The rear scrubbing roller of a pool cleaner needs a core that carries a stretched rubber skin, 224 mm long with a 39.1 mm bore, and joins two moulded end plugs 293.5 mm apart between their flanges. Each plug enters 26 mm, is 34.9 mm across at the flange and 34.4 mm near its tip, has two opposite slots 5 mm wide to take torque and, at right angles to them, two spring barbs 3.6 mm wide whose holding faces lie 20 mm from the flange. Set down on land, the machine may put its full 77 N on the roller's middle; in use the core is flooded with chlorinated water and turns at 52 rpm. The yearly need is 30,000.

The section is the same from end to end, so this is extruded PVC tube sawn to 293.5 mm, with no mould to pay for, only an extrusion die for the keyed section. PVC stands chlorinated water.

The outside is 40 mm, which stretches the skin by 0.9 mm so that it grips. The bore of 35 mm fits the plugs and leaves a 2.5 mm wall. With 77 N in the middle the bending stress is 77 × 293.5/4 × 20/52,000 = 2.2 MPa, far below what PVC bears.

Two keys, 4 mm wide and standing 2 mm into the bore, are part of the extruded section. They engage the plugs' slots and carry the torque, so the barbs only hold the plugs in. For these, two 6 mm holes are drilled at each end, 22.1 mm from it and a quarter turn from the keys. Their edges leave the barbs about 0.3 mm of end play.

CAD program (FreeCAD, mm):

```python
"""Rear tube. z runs along its axis from its middle; the plugs' flanges bear on its ends, at z = -146.75 and 146.75."""

import FreeCAD as App
import Part
from FreeCAD import Vector

SIDES = (1, -1)  # left, right
TUBE_D = 40
TUBE_BORE = 35
TUBE_KEY = 4
REAR_TUBE_L = 293.5
BARB_HOLE = 6
BARB_HOLE_Z = 22.1

length = REAR_TUBE_L

base = Vector(0, 0, -length / 2)
tube = Part.makeCylinder(TUBE_D / 2, length, base)
tube = tube.cut(Part.makeCylinder(TUBE_BORE / 2, length, base))

keys = [
    Part.makeBox(
        TUBE_KEY, TUBE_KEY, length,
        Vector(way * TUBE_BORE / 2 - TUBE_KEY / 2, -TUBE_KEY / 2, -length / 2),
    )
    for way in SIDES
]
tube = tube.multiFuse(keys).removeSplitter()

for way in SIDES:
    z = way * (length / 2 - BARB_HOLE_Z)
    tube = tube.cut(Part.makeCylinder(BARB_HOLE / 2, 2 * TUBE_D, Vector(0, -TUBE_D, z), Vector(0, 1, 0)))

result = tube
Part.show(result)
```
